A robot's counterweight should be solid iron, 144 mm thick, but the foundry pours iron only up to 60 mm. The weight is therefore cast with a slot through its middle, and this part fills the slot.

Datum: the plane where the counterweight bolts to its crank.

- Slot: 34 mm high, open toward the crank, raw as cast.
- Width: 774 mm at the mouth, 768 mm at the back corners.
- Back wall: an arc of 488 mm radius. At mid-width it lies 315 mm behind the datum at the slot's floor and leans back to 330 mm at its roof.
- At mid-width the crank's pads lie on the datum, out to 139 mm either side of the middle; nothing may stand proud of it there. From about 170 mm out the weight's two wings curve forward, and from 232 mm they reach 70 mm ahead of it.
- It swings with the crank and must never rattle.
- As heavy as possible, at little cost; 100 a year.

Only mass counts, so I use grey iron, the cheapest there is, and fill most of the slot. The slab is 31 mm thick, well within what the foundry pours, and 770 mm wide. It weighs about 49 kg.

It follows the slot's walls 2 to 4 mm inside, with 3 mm left above. That room takes up the roughness of both castings and is filled with epoxy, which also stops any rattle. The slab's back edge leans with the wall, 14 mm further out at the top than at the bottom; an upright one would leave up to 17 mm there, more than roughness needs, and give away about 1.1 kg of iron. The front steps back at mid-width and ends 1 mm behind the datum, so the crank's pads seat on the counterweight and still shut the slab in. Its two wings run forward beside them.

It is cast flat, its larger face up, with 1.2° of draft and a 3 mm round on the lower edge. Nothing is machined; it only gets paint.

The part in FreeCAD (millimetres):

```python
"""Counterweight slab. Lies in epoxy, and the crank's pads shut it in.

The brief's datum is the plane x = 70, and x runs toward the slot's back wall. The slot's floor lies at z = 52.
"""

import math
import FreeCAD as App
import Part
from FreeCAD import Vector

DRAFT = math.tan(math.radians(1.2))
STOCK = 4  # on cast faces that are machined


def polar(radius, angle):
    return Vector(radius * math.cos(math.radians(angle)), radius * math.sin(math.radians(angle)), 0)


WEIGHT_PARTING = 130
WEIGHT_OVERHANG = 56
WEIGHT_PLAN = [(28, -380, 28), (170, -362, 42), (-125, 0, 508), (170, 362, 42), (28, 380, 28), (28, 232, 28), (46, 170, -20), (46, -170, -20), (28, -232, 28)]
WEIGHT_SLOT, WEIGHT_RIM, SLAB_PLAY = (52, 86), 20, 3


def belt(z, rounds, inset=0):
    """The wire of a belt at a height: rounds (u, v, radius), anticlockwise, joined by tangents. A negative radius is a hollow."""
    rounds = [(Vector(u, v, z), r - inset) for u, v, r in rounds]
    ahead = rounds[1:] + rounds[:1]
    leaves = [math.degrees(math.atan2((b - a).y, (b - a).x) - math.acos((r - s) / (b - a).Length)) for (a, r), (b, s) in zip(rounds, ahead)]
    edges = []
    for k, ((a, r), (b, s)) in enumerate(zip(rounds, ahead)):
        sweep_angle = (leaves[k] - leaves[k - 1]) % 360 - 360 * (r < 0)
        points = [a + polar(r, leaves[k - 1] + sweep_angle * share) for share in (0, 0.5, 1)]
        edges.append(Part.Arc(*points).toShape())
        edges.append(Part.LineSegment(a + polar(r, leaves[k]), b + polar(s, leaves[k])).toShape())
    return Part.Wire(edges)


def weight_plan(z):
    """The outline at a height; the arched face leans out toward the parting."""
    return [(x + WEIGHT_OVERHANG * z / WEIGHT_PARTING * (r > 30), y, r) for x, y, r in WEIGHT_PLAN]


low, high, front = WEIGHT_SLOT[0], WEIGHT_SLOT[1] - SLAB_PLAY, STOCK + 1
inset = WEIGHT_RIM + SLAB_PLAY


def slab_plan(z):
    """The slab's outline at a height, without draft; its back edge leans with the slot's wall."""
    plan = weight_plan(z)
    return [(x - (inset - front) * (r < 30), y, r - inset) for x, y, r in plan[:5]] + [(x + front, y, r) for x, y, r in plan[5:]]


# The lean makes the top the larger face, so the draft narrows the slab downward
slab = Part.makeLoft([belt(low, slab_plan(low), (high - low) * DRAFT), belt(high, slab_plan(high))], True, True)
result = slab.makeFillet(3, [e for e in slab.Edges if abs(e.CenterOfMass.z - low) < 0.001])
Part.show(result)
```
